We need 60,000 a year of the grid that keeps tubes upright in a rack. Two alike, undersides 28 mm apart, guide 24 tubes of 25 mm, 8 by 3, columns 29 mm apart, within 3° of upright.

From its centre and underside: hinged walls, 2.8 to 3.0 mm thick, close with outer faces at x = ±123 and y = ±52. End walls are 70 mm wide, side uprights 16 mm, at x = ±56 and ±97. Slots 3.9 mm wide, 3.6 mm high, start at underside level at each upright and y = ±27 on the ends, in outer recesses 6.5 mm wide, 0.5 mm deep.

A closing wall may find the grid 0.5 mm low. Side walls pull open by hand; end walls hold 22 N a slot. Stacked feet bear beyond x = 101.8, y = 45.8. Leave room for row and column marks. Steam: 121 °C.

Each slot gets a tab that is part of the grid: two 1.1 mm prongs with a 1.4 mm slit between them. The 4.6 mm head closes by 0.35 mm a side to pass the slot, then springs into the recess. Polypropylene takes that bending and the steam.

Barbs at the sides have 45° backs, so a pull cams them in. Those at the ends are square, to hold 22 N until pinched. The nose is sloped underneath and lifts a grid that hangs up to 0.8 mm low.

Openings of 25.6 mm leave a 25 mm tube 0.6 mm; across two grids, 31 mm, that is 1.1° per axis before play. Rows 32.5 mm apart leave 2 mm of rim behind the outer side tabs. Openings in the first row and column have one R7 corner, as land for marks.

The end notches fit their walls within 0.2 mm a side. Everything draws straight, so the injection mould needs no slides.

The model, in build123d:

```python
"""Deck. A grid of 24 openings with twelve split tabs; the same piece serves both levels."""

from math import radians, tan
from build123d import *

LENGTH = 246
WIDTH = 104
CORNER_R = 6
DRAFT, EDGE_R = 1, 0.6
NOTCH_PLAY = 1.5
UPRIGHT_W, UPRIGHT_X = 16, (-97, -56, 56, 97)
END_W = 70
EAR_Y = (-27, 27)
DECK_T = 3
DECK_NOTCH = 3.2
NOTCH_R = 1.5
SHOULDER_PLAY, SHOULDER_R = 0.2, 0.3  # the end notches hold the end plates' edges and take the crosswise sway
OPENING, PITCH, PLACES = 25.6, (29, 32.5), (8, 3)  # takes test tubes of 20 to 25 across, such as 25 x 150
OPENING_R, INDEX_R = 3, 7
RECESS_W = 6.5
RECESS_DEPTH = 0.5
SLIT, PRONG_T, TAB_PROUD, TAB_DRAFT = 1.4, 1.1, 1.2, 0.5
BAY_DEPTH = 4.7  # a tab stands in a bay of its notch
BAY_W, BAY_SLOPE = 13, 30  # the wall bears on the notch to either side of the bay
PRONG_R, ROOT_LAP = 0.8, 0.1  # the radius at a prong's root, which runs on into the rim
SIDE_PLAY, HOOK_PLAY = 0.15, 0.1  # beside the prongs and behind the barbs
CATCH, LEAD_IN, FLANK_R = 0.35, 35, 4  # the nose leads in at its underside and its rounded flanks
SIDE_BACK, END_BACK = 45, 0  # barbs' backs, off square: a pull opens a side wall; the end plates, which are the handles, lock
STEM_W = SLIT + 2 * PRONG_T
SLOT_W = STEM_W + 2 * SIDE_PLAY
HEAD_W, RAMP = SLOT_W + 2 * CATCH, TAB_PROUD * tan(radians(LEAD_IN))
SIDES = [Rot(Z=a) * Pos(Y=-WIDTH / 2) for a in (0, 180)]
ENDS = [Rot(Z=a) * Pos(Y=-LENGTH / 2) for a in (270, 90)]
SIDE_TABS = [edge * Pos(X=x) for edge in SIDES for x in UPRIGHT_X]
END_TABS = [edge * Pos(X=x) for edge in ENDS for x in EAR_Y]
UPWARD = (Align.CENTER, Align.MIN)


def plate_outline(side_notches, depth, end_play, mouth_r, root_r):
    """The rack's plan, notched for the walls; side_notches are (x, width)."""
    with BuildSketch() as outline:
        RectangleRounded(LENGTH, WIDTH, CORNER_R)
        rounded = [tuple(v) for v in outline.vertices()]
        for x, width in side_notches:
            with Locations(SIDES), Locations((x, 0)):
                Rectangle(width + 2 * NOTCH_PLAY, 2 * depth, mode=Mode.SUBTRACT)
        with Locations(ENDS):
            Rectangle(END_W + 2 * end_play, 2 * depth, mode=Mode.SUBTRACT)
        corners = [v for v in outline.vertices() if tuple(v) not in rounded]
        roots = [v for v in corners if min(LENGTH / 2 - abs(v.X), WIDTH / 2 - abs(v.Y)) > depth / 2]
        fillet([v for v in corners if v not in roots], mouth_r)
        fillet([outline.vertices().sort_by_distance(v)[0] for v in roots], root_r)
    return outline.sketch


def nose_ramp():
    """The wedge taken from under a tab's nose, so that a closing wall lifts a sagging deck."""
    with BuildPart() as wedge:
        with BuildSketch(Plane.YZ):
            Polygon((-2 * TAB_PROUD, 0), (0, 0), (-TAB_PROUD, RAMP), align=None)
        extrude(amount=RECESS_W / 2, both=True)
    return wedge.part


def snap_tab(back):
    """An arrowhead, slit into two barbed prongs; the wall's outer face lies on y = 0."""
    slope, hook = tan(radians(back)), RECESS_DEPTH - HOOK_PLAY
    stem, barb, heel = STEM_W / 2, HEAD_W / 2, STEM_W / 2 + 2 * PRONG_R
    root = BAY_DEPTH + ROOT_LAP
    ramp = nose_ramp()
    with BuildPart() as tab:
        with BuildSketch() as plan:
            with BuildLine():
                flank = RadiusArc((barb - RAMP, -TAB_PROUD), (barb, 0), -FLANK_R)
                Polyline(flank @ 1, (barb, hook - CATCH * slope), (stem, hook + SIDE_PLAY * slope), (stem, root), (heel, root),
                         (heel, root + EDGE_R), (0, root + EDGE_R), (0, -TAB_PROUD), flank @ 0)
            make_face()
            fillet(plan.vertices().sort_by_distance((stem, root))[0], PRONG_R)
            mirror(about=Plane.YZ)
            SlotOverall(2 * BAY_DEPTH, SLIT, rotation=90, mode=Mode.SUBTRACT)
        extrude(amount=DECK_T, dir=(0, 0, 1))
        draft(tab.faces().filter_by(Plane.XY, reverse=True), Plane.XY, TAB_DRAFT)
        add(ramp, mode=Mode.SUBTRACT)
    return tab.part


side_tab, end_tab = snap_tab(SIDE_BACK), snap_tab(END_BACK)
with BuildSketch() as bay:
    with Locations((0, DECK_NOTCH)):
        Trapezoid(BAY_W, BAY_DEPTH - DECK_NOTCH, BAY_SLOPE, align=UPWARD)
    fillet(bay.vertices().group_by(Axis.Y)[-1], NOTCH_R)
with BuildSketch() as plain:
    RectangleRounded(OPENING, OPENING, OPENING_R)
# In the first row and column one corner is fuller, to leave a land for the place's letter or number
with BuildSketch() as indexed:
    Rectangle(OPENING, OPENING)
    near_left, *others = indexed.vertices().sort_by(lambda v: v.X + v.Y)
    fillet(others, OPENING_R)
    fillet(indexed.vertices().sort_by_distance(near_left)[0], INDEX_R)
with BuildPart() as deck:
    with BuildSketch():
        add(plate_outline([(x, UPRIGHT_W) for x in UPRIGHT_X], DECK_NOTCH, SHOULDER_PLAY, NOTCH_R, SHOULDER_R))
        with Locations(SIDE_TABS + END_TABS):
            add(bay.sketch, mode=Mode.SUBTRACT)
        for n, place in enumerate(GridLocations(*PITCH, *PLACES).local_locations):
            column, row = divmod(n, PLACES[1])
            add(place * (plain if column and row else indexed).sketch, mode=Mode.SUBTRACT)
    extrude(amount=DECK_T)
    draft(deck.faces().filter_by(Plane.XY, reverse=True), Plane.XY, DRAFT)
    fillet(deck.edges().group_by(Axis.Z)[-1], EDGE_R)
    with Locations(SIDE_TABS):
        add(side_tab)
    with Locations(END_TABS):
        add(end_tab)

result = deck.part
```
